- First gear of an offset drive: takes torque from a measuring shaft and passes it to an idler beside it.
- Datum: rear wall of the gear room, forward positive. The room is 19.8 mm long, with a 1 mm thrust washer of 13.3 mm bore at each end.
- Idler: 20 teeth, module 0.8, 20°, 16 mm away, at 1.6 to 18.2 mm. The ratio is 1:1.
- Needle bearings for a 13 mm journal, without inner rings, at -15.8 to -3.8 mm and 19.8 to 31.8 mm. The front pocket ends with its bearing.
- The measuring shaft ends in an external involute spline: 18 teeth, module 0.5, 20°, 10 mm over the tips, at -25.4 to -13.4 mm. It must pull apart for service.
- Peak 13.3 Nm, both ways, 1,000 rpm, greased.
- Build rate 1,000 a year.

Gear and both journals are one piece of 16MnCr5, because teeth and needle races alike need a hard case. It is turned, hobbed, hardened and ground.

The 1:1 ratio at 16 mm gives 20 teeth, 17.6 mm over the tips. They are 17.4 mm wide, which covers the idler and leaves 0.2 mm to each washer. The tooth force is 13.3 / 0.008 = 1,660 N, or 1,770 N with its separating part. The front bearing, being nearer, takes about 980 N of it.

The 13 mm journals lie under the 14 mm tooth root, so the hob runs out freely at both ends. The rear one is hollow: an internal spline 13 mm deep slides over the measuring shaft. Its hole is blind, so the spline is shaped, and a groove of 10.5 x 3 mm gives the cutter its run-out. The journal wall there is 1.25 mm, the thinnest place of the part.

The part in FreeCAD (millimetres):

```python
"""Input gear. z = 0 is its rear end, 25.3 mm behind the rear wall of the gear room; z runs forward."""

import math
import FreeCAD as App
import Part
from FreeCAD import Vector


def start(steps, index):
    """Where that step begins."""
    return sum(step[1] for step in steps[:index])


EDGE = 0.3  # lead-in chamfer
SPLINE_MODULE, SPLINE_TEETH, SPLINE_BACKLASH = 0.5, 18, 0.08
SPUR_MODULE, SPUR_TEETH, SPUR_BACKLASH, SPUR_W = 0.8, 20, 0.05, 17.4
SPUR_D = SPUR_MODULE * (SPUR_TEETH + 2)
INPUT_GEAR, INPUT_GEAR_BORE = [(13, 26.5), (SPUR_D, SPUR_W), (13, 12.5)], [(8.6, 13), (10.5, 3), (8.6, 1), (0, 36)]


def half_section(steps):
    """What lies between the axis and the stepped outside, to be revolved."""
    rear, wheel, front = [step[0] / 2 for step in steps]
    z1, z2, end = [start(steps, i) for i in (1, 2, 3)]
    return [
        (0, 0), (rear - EDGE, 0), (rear, EDGE), (rear, z1),
        (wheel - EDGE, z1), (wheel, z1 + EDGE), (wheel, z2 - EDGE), (wheel - EDGE, z2),
        (front, z2), (front, end - EDGE), (front - EDGE, end), (0, end),
    ]


def bore_section(steps):
    """What lies between the axis and the bore with its groove, to be revolved."""
    rim, floor, inner = [step[0] / 2 for step in steps[:3]]
    z1, z2, end = [start(steps, i) for i in (1, 2, 3)]
    return [
        (0, 0), (rim + EDGE, 0), (rim, EDGE), (rim, z1),
        (floor, z1), (floor, z2), (inner, z2), (inner, end), (0, end),
    ]


def revolved(section):
    """The solid of a section given as radius and z."""
    points = [Vector(r, 0, z) for r, z in section]
    face = Part.Face(Part.makePolygon(points + points[:1]))
    return face.revolve(Vector(0, 0, 0), Vector(0, 0, 1), 360)


def polar(radius, degrees):
    return Vector(radius * math.cos(math.radians(degrees)), radius * math.sin(math.radians(degrees)), 0)


def flanks(module, teeth, root, tip, thinner):
    """The two 20 degree involute flanks of each tooth, in order round the wheel; the first tooth lies on +x."""
    base, involute = module * teeth / 2 * math.cos(math.radians(20)), lambda a: math.tan(a) - a
    low = max(base, root)
    radii = [root] * (root < base) + [low + (tip - low) * k for k in (0, 0.2, 0.55, 1)]
    half = [math.degrees((math.pi / 2 - thinner / module) / teeth + involute(math.radians(20)) - involute(math.acos(min(base / r, 1)))) for r in radii]
    return [[polar(r, 360 * n / teeth + side * a) for r, a in zip(radii, half)][::-side] for n in range(teeth) for side in (-1, 1)]


def toothed(sides):
    """The face inside a round of flanks."""
    edges = []
    for side, following in zip(sides, sides[1:] + sides[:1]):
        rising = side[0].Length < side[-1].Length
        curve = side[-4:] if rising else side[:4]
        flank = [Part.Arc(curve[0], curve[2 if rising else 1], curve[3]).toShape()]
        if len(side) > 4:
            if rising:
                flank = [Part.makeLine(side[0], side[1])] + flank
            else:
                flank = flank + [Part.makeLine(side[-2], side[-1])]
        edges += flank + [Part.makeLine(side[-1], following[0])]
    return Part.Face(Part.Wire(edges))


def tooth_gaps(module, teeth, backlash, width, z=0):
    """What the hob takes off a blank."""
    pitch_r = module * teeth / 2
    wheel = toothed(flanks(module, teeth, pitch_r - 1.25 * module, pitch_r + 1.1 * module, backlash))
    gaps = Part.makeCylinder(pitch_r + 2 * module, width).cut(wheel.extrude(Vector(0, 0, width)))
    return gaps.translated(Vector(0, 0, z))


def inner_flanks(module, teeth, bore, backlash):
    """The flanks that the shaper cuts in an inner spline."""
    return flanks(module, teeth, bore / 2 - 0.05, module * (teeth / 2 + 1.25), -backlash)


gear = revolved(half_section(INPUT_GEAR))
gear = gear.cut(revolved(bore_section(INPUT_GEAR_BORE)))
gear = gear.cut(tooth_gaps(SPUR_MODULE, SPUR_TEETH, SPUR_BACKLASH, SPUR_W, start(INPUT_GEAR, 1)))
spline = toothed(inner_flanks(SPLINE_MODULE, SPLINE_TEETH, INPUT_GEAR_BORE[0][0], SPLINE_BACKLASH))
gear = gear.cut(spline.extrude(Vector(0, 0, INPUT_GEAR_BORE[0][1] + EDGE)))

result = gear
Part.show(result)
```
